A drone's flight controller must be kept from the shake of rotors that turn at about 50 Hz in hover. It rides on this part, which floats on four soft mounts.

- Controller: 85 g, 64 × 44 mm, centred on the part. It is held by two M3 screws at (±38, 0) from above, with no access to hold a nut below.
- Mounts: 9 mm across, 0.5 N/mm each, with M3 studs at (±44, ±27).
- The assembly should ring at about 20 Hz.
- Dry bay, but damp air.
- 60 a year.

The mounts' stiffness and the wanted frequency fix the mass that should float: 2,000 N/m at 20 Hz carries 0.127 kg. The controller weighs 85 g, so a tray of some 30 g, plus screws and plugs, is about right. A plate of 2 mm aluminium, 104 × 70 mm with a 44 × 30 mm window, weighs 32 g. At 50 Hz the mounts then pass on roughly a fifth of the shake.

The outline leaves 8 mm beyond each stud, enough to cover the mount and its nut. Clinch nuts pressed in from below take the controller's screws, so nobody has to hold a nut under a floating plate. That calls for reamed 4.2 mm seats and an alloy that yields round the nut, and 6061-T6 does. The rest is a laser profile with 8 mm corners, tumbled to take off the edges.

CAD program (build123d, mm):

```python
"""Tray."""

from build123d import *

PLATE = 2
CLEAR = {3: 3.4, 4: 4.5, 5: 5.5, 6: 6.6}
CLINCH_HOLE = {3: 4.2, 4: 5.4}
TRAY_SIZE = (104, 70)
DAMPERS = [(44, 27), (44, -27)]
PILOT_SCREW_X = 38
CUT = Mode.SUBTRACT


def both_sides(points):
    """Each point, and its twin left of the middle."""
    return [(side * p[0], *p[1:]) for p in points for side in (1, -1)]


def box_corners(x0, x1, y0, y1, radius=0):
    return [(x0, y0, radius), (x1, y0, radius), (x1, y1, radius), (x0, y1, radius)]


def centred(length, width, radius=0, at=(0, 0)):
    return box_corners(at[0] - length / 2, at[0] + length / 2, at[1] - width / 2, at[1] + width / 2, radius)


def outline(points, plane=Plane.XY):
    """A sketch through corners (x, y) or (x, y, radius)."""
    with BuildSketch(plane) as sketch:
        Polygon(*[p[:2] for p in points], align=None)
        for x, y, radius in (p for p in points if len(p) > 2 and p[2]):
            fillet(sketch.vertices().sort_by_distance((x, y, 0))[0], radius)
    return sketch.sketch


def prism(points, start, end, plane=Plane.XY, mode=Mode.ADD):
    extrude(outline(points, plane.offset(start)), end - start, dir=plane.z_dir, mode=mode)


def studs(diameter, points, z0, z1, mode=Mode.ADD):
    with Locations(*[(p[0], p[1], (z0 + z1) / 2) for p in points]):
        Cylinder(diameter / 2, abs(z1 - z0), mode=mode)


def holes(diameter, points, z0, z1):
    studs(diameter, points, z0, z1, CUT)


with BuildPart() as tray:
    prism(centred(*TRAY_SIZE, 8), 0, PLATE)
    prism(centred(44, 30, 6), 0, PLATE, mode=CUT)
    holes(CLEAR[3], both_sides(DAMPERS), 0, PLATE)
    holes(CLINCH_HOLE[3], both_sides([(PILOT_SCREW_X, 0)]), 0, PLATE)

result = tray.part
```
